Two 7002 angular contact bearings stand back to back on a spindle shaft that turns at 24,000 rpm. This part keeps their inner rings apart.

- Shaft journal: 15.005 mm.
- The inner rings' end faces are flat from 15.6 to 20 mm in diameter. A locknut clamps both rings and this part against a collar on the shaft.
- The outer rings are held apart by a fixed spacer 5.00 mm high, with a bore of 27.5 mm.
- The pair is bought with a preload of 30 N that is ground into its rings. The part must not alter it.
- The heaviest thrust on the pair is 250 N.
- It runs dry of coolant, between sealed bearings greased for life.
- One goes in each spindle, 3,000 a year.

What counts here is height. With both sets of rings clamped, any difference between this spacer and the outer one goes straight into the preload. It is a plain ring of C45, turned and parted off, with both faces ground to the same 5 mm as the outer spacer.

The outside is 19 mm, so it bears only on the inner rings and stays 4.25 mm clear of the fixed spacer. After 0.3 mm chamfers each face still has 72 mm2. Even if the locknut clamped with 5,000 N, that would be 5,000 / 72 = 69 MPa, so the steel needs no hardening.

The bore is 15.1 mm, which slides over the journal and lets the faces alone set the position. The ring can then sit up to 0.05 mm off centre. It weighs 4 g, so at 24,000 rpm it pulls with 0.004 x 2,513² x 0.00005 = 1.3 N, which the bearings won't notice.

The part in CadQuery (millimetres):

```python
"""Inner spacer."""

import cadquery as cq

EDGE = 0.3
FRONT_BORE = 15
SPACER_H = 5
INNER_LAND_D = 19
RING_PLAY = 0.1

d = INNER_LAND_D
hole = FRONT_BORE + RING_PLAY
height = SPACER_H

result = (
    cq.Workplane("XY")
    .circle(d / 2)
    .circle(hole / 2)
    .extrude(height)
    .edges("%CIRCLE")
    .chamfer(EDGE)
)
```
